Round a motor's stator turns a ring that holds 22 magnets and closes their magnetic circuit, each pole sending about 0.087 mWb to either side. Measured rearward from its seam with the rotor's 83 mm cap, a 78.05 mm spigot enters it for 5.5 mm, with four M2 threads at 2.4 mm; the magnets, 77.9 mm over their backs and 3.8 g each, lie from 5.5 to 29.5 mm; and the fixed base begins at 31 mm. It passes 5.4 N m to the cap at up to 8,060 rpm and helps to shed heat; 1,200 a year.

The ring has to carry flux, so it is mild steel. With a 78 mm bore and 83 mm outside the wall is 2.5 mm, or about 2.1 mm on average under the fins. Over the magnets' 24 mm that gives 0.087 mWb / 50 mm² = 1.7 T, close to what this steel carries, so the fins can't go much deeper.

There are ten round fins at 2.6 mm pitch, 0.8 mm deep, which add about 23 % of surface where they run. The front 4.7 mm stays plain, so the countersunk screw holes have the full wall. A length of 30.5 mm covers the magnets and stays 0.5 mm off the base.

The bore is H7 for a shrink fit on the spigot. Warming by 80 K opens it by 0.075 mm, more than the greatest interference of 0.05 mm. It is turned from seamless tube, the fins traced with a full-radius tool, drilled in a jig and painted black against rust.

The part in FreeCAD (millimetres):

```python
"""Rotor can, drawn from its rear edge at z = 0 forward to its seam with the cap at z = CAN_L."""

import math
import FreeCAD as App
import Part
from FreeCAD import Vector

BODY_D = 83
EDGE = 0.3  # broken edges
CAN_L, CAN_BORE = 30.5, 78
FINS, FIN_PITCH, FIN_DEPTH, FIN_ROOT_R, FIRST_FIN_Z = 10, 2.6, 0.8, 0.6, 0.5
FIN_FLANK = 2 * math.atan(2 * FIN_DEPTH / FIN_PITCH)  # where the arcs of tip and root meet
FIN_TIP_R = FIN_PITCH / 2 / math.sin(FIN_FLANK) - FIN_ROOT_R
CAN_SCREWS, CAN_SCREW_ANGLE, CAN_SCREW_DROP = 4, 75, 2.4
CAN_SCREW_HOLE, CAN_SCREW_SINK = 2.2, 4.1


def polar(radius, angle, z=0):
    return Vector(radius * math.cos(math.radians(angle)), radius * math.sin(math.radians(angle)), z)


def around(count, first=0):
    return [first + 360 * k / count for k in range(count)]


def fin_arcs():
    """Three points of each arc from the can's rear edge to the root of the last groove."""
    arcs = []
    for fin in range(FINS):
        z = FIRST_FIN_Z + fin * FIN_PITCH
        start = -FIN_FLANK if fin else -math.asin(FIRST_FIN_Z / FIN_TIP_R)
        end = FIN_FLANK if fin < FINS - 1 else math.pi / 2
        arcs.append([Vector(BODY_D / 2 - FIN_TIP_R + FIN_TIP_R * math.cos(a), 0, z + FIN_TIP_R * math.sin(a)) for a in (start, 0, FIN_FLANK)])
        arcs.append([Vector(BODY_D / 2 - FIN_DEPTH + FIN_ROOT_R - FIN_ROOT_R * math.cos(a), 0, z + FIN_PITCH / 2 + FIN_ROOT_R * math.sin(a)) for a in (-FIN_FLANK, 0, end)])
    return arcs


arcs, r, bore = fin_arcs(), BODY_D / 2, CAN_BORE / 2
outline = Part.makePolygon([
    arcs[-1][-1],
    Vector(r, 0, arcs[-1][-1].z),
    Vector(r, 0, CAN_L - EDGE / 2),
    Vector(r - EDGE / 2, 0, CAN_L),
    Vector(bore + EDGE, 0, CAN_L),
    Vector(bore, 0, CAN_L - EDGE),
    Vector(bore, 0, EDGE),
    Vector(bore + EDGE, 0, 0),
    arcs[0][0],
])
section = Part.Face(Part.Wire([Part.Arc(*points).toShape() for points in arcs] + outline.Edges))
can = section.revolve(Vector(0, 0, 0), Vector(0, 0, 1), 360)

for angle in around(CAN_SCREWS, CAN_SCREW_ANGLE):
    seat, inward = polar(r, angle, CAN_L - CAN_SCREW_DROP), polar(-1, angle)
    hole = Part.makeCylinder(CAN_SCREW_HOLE / 2, 4, seat, inward)
    sink = Part.makeCone(CAN_SCREW_SINK / 2, 0, CAN_SCREW_SINK / 2, seat, inward)  # 90 degrees
    can = can.cut(hole.fuse(sink))

result = can
Part.show(result)
```
